- Backbone of a 10 kg camera carriage under a greenhouse rail. 20 a year, damp.
- Datum: middle of the top face; (x along the rail, y rearward), mm.
- Wheel hangers on top, M6: x ±84.5 and ±101.5, y 20.
- Guide-roller bolts M6, closely located: ±114, ±44.4. Their brackets, M4: ±72, ±44.4.
- Side frames below, M4: ±126, ±72; outer faces x ±137.
- Pivot blocks below, M5: (52, 44), (52, 57), (−91, −9), (−73, −9).
- Spring bolts M5: (−24, 28), (−104, −22).
- Brushes M3: ±114, ±4. Switches M8 × 1: (±124, −29), (−124, 29).
- Passing through: drive, x −11 to 39, y −17 to 63; measuring wheel, x −65 to −15, y −17 to −2; its encoder, x −55 to −25, y −53 to −19.
- Pull: 116 N down at (−24, 28), 84 N down at x 62.

Everything on the carriage is located from this plate, so it is one flat piece: 274 × 168 mm, laser-cut from 5 mm 5052. No bend disturbs the hole positions.

The drive, measuring wheel and encoder need windows that overlap, so they merge into one opening with 2.5 mm corners. Beside the drive, 65 mm of plate remains in front and 18 mm behind. There the two pulls make about 5.7 N m between the hangers. Over 83 × 5² / 6 = 346 mm³ that is 16.5 MPa.

Five millimetres also gives six turns of M5, so spring bolts, brackets, brushes and switches screw straight into the plate. The roller bolts set how the carriage tracks. Their holes are 6.2 mm rather than the usual 6.6 and, like the threads, are made in a jig after cutting.

The part in CadQuery (millimetres):

```python
"""Top plate."""

import math
import cadquery as cq

SIDES = (-1, 1)
CLEAR = {3: 3.4, 4: 4.5, 5: 5.5, 6: 6.6, 8: 9, 10: 11}  # ISO 273 clearance holes
PLATE = 5
BARB_L = 1
RAIL_Z = 208
RAIL_CREASE = 25
RAIL_FOOT = 19
RAIL_WIDEST = 28
RAIL_FLARE = (RAIL_WIDEST - RAIL_FOOT) / RAIL_CREASE
FRAME_X = 137
TOP_Y = 84
TOP_SCREW = (126, 72)
TOP_WINDOWS = [(-14, 44, -19, 66), (-66, 0, -19, 2), (-60, -20, -56, -10)]  # x0, x1, y0, y1
HANGER_X = 93
HANGER_BOLT = (8.5, 20)
ROLLER_X = 114
ROLLER_D = 50
ROLLER_Z = 210
ROLLER_BOLT_HOLE = 6.2
ROLLER_Y = RAIL_FOOT + (ROLLER_Z - BARB_L - RAIL_Z) * RAIL_FLARE + ROLLER_D / 2 + 0.05
BRACKET_SCREW = 42
WIPER_X, WIPER_SCREW = 114, 4
SWITCH_X = 124
SWITCH_Y = 29
SWITCH_D = 8
ARM_Y = 18
ARM_T = 20
PIVOT_X = 62
BLOCK_W = 20
BLOCK_SCREW = 9
DRIVE_BLOCK = 25
DRIVE_BLOCK_PIVOT = 5
DRIVE_BLOCK_SCREWS = [(-5, s * 6.5) for s in SIDES]
SPRING_X = -24
SPRING_Y = ARM_Y + ARM_T / 2
GAUGE_ARM_Y = -19
GAUGE_ARM_T = 6
GAUGE_PIVOT_X = -82
GAUGE_SPRING_X = -104
GAUGE_SPRING_Y = GAUGE_ARM_Y - GAUGE_ARM_T / 2

ROLLER_SPOTS = [(i * ROLLER_X, k * ROLLER_Y) for k in SIDES for i in SIDES]
BRACKET_SPOTS = [(x - math.copysign(BRACKET_SCREW, x), y) for x, y in ROLLER_SPOTS]
HANGER_SPOTS = [(i * HANGER_X + k * HANGER_BOLT[0], HANGER_BOLT[1]) for i in SIDES for k in SIDES]
BLOCK_MIDDLES = [(PIVOT_X - DRIVE_BLOCK_PIVOT, ARM_Y + ARM_T + DRIVE_BLOCK / 2), (GAUGE_PIVOT_X, GAUGE_ARM_Y + BLOCK_W / 2)]
GAUGE_BLOCK_SCREWS = [(s * BLOCK_SCREW, 0) for s in SIDES]
BLOCK_SPOTS = [(x + u, y + v) for (x, y), screws in zip(BLOCK_MIDDLES, (DRIVE_BLOCK_SCREWS, GAUGE_BLOCK_SCREWS)) for u, v in screws]
FRAME_SPOTS = [(i * TOP_SCREW[0], k * TOP_SCREW[1]) for i in SIDES for k in SIDES]
WIPER_SPOTS = [(i * WIPER_X, k * WIPER_SCREW) for i in SIDES for k in SIDES]
SWITCH_SPOTS = [(-SWITCH_X, SWITCH_Y), (SWITCH_X, -SWITCH_Y), (-SWITCH_X, -SWITCH_Y)]  # left end, right end, home; M8 x 1
SPRING_SPOTS = [(SPRING_X, SPRING_Y), (GAUGE_SPRING_X, GAUGE_SPRING_Y)]

plate = cq.Workplane("XY").rect(2 * FRAME_X, 2 * TOP_Y).extrude(-PLATE)
for x0, x1, y0, y1 in TOP_WINDOWS:  # for the two wheels, their arms and the belt
    plate = plate.moveTo(x0, y0).rect(x1 - x0, y1 - y0, centered=False).cutBlind(-PLATE)
plate = plate.edges("|Z").fillet(2.5)

plain = ((ROLLER_SPOTS, ROLLER_BOLT_HOLE), (HANGER_SPOTS, CLEAR[6]), (BLOCK_SPOTS, CLEAR[5]), (FRAME_SPOTS, CLEAR[4]))
threads = ((SPRING_SPOTS, 5), (BRACKET_SPOTS, 4), (WIPER_SPOTS, 3), (SWITCH_SPOTS, SWITCH_D))
for spots, d in plain + threads:
    plate = plate.pushPoints(spots).circle(d / 2).cutBlind(-PLATE)

result = plate
```
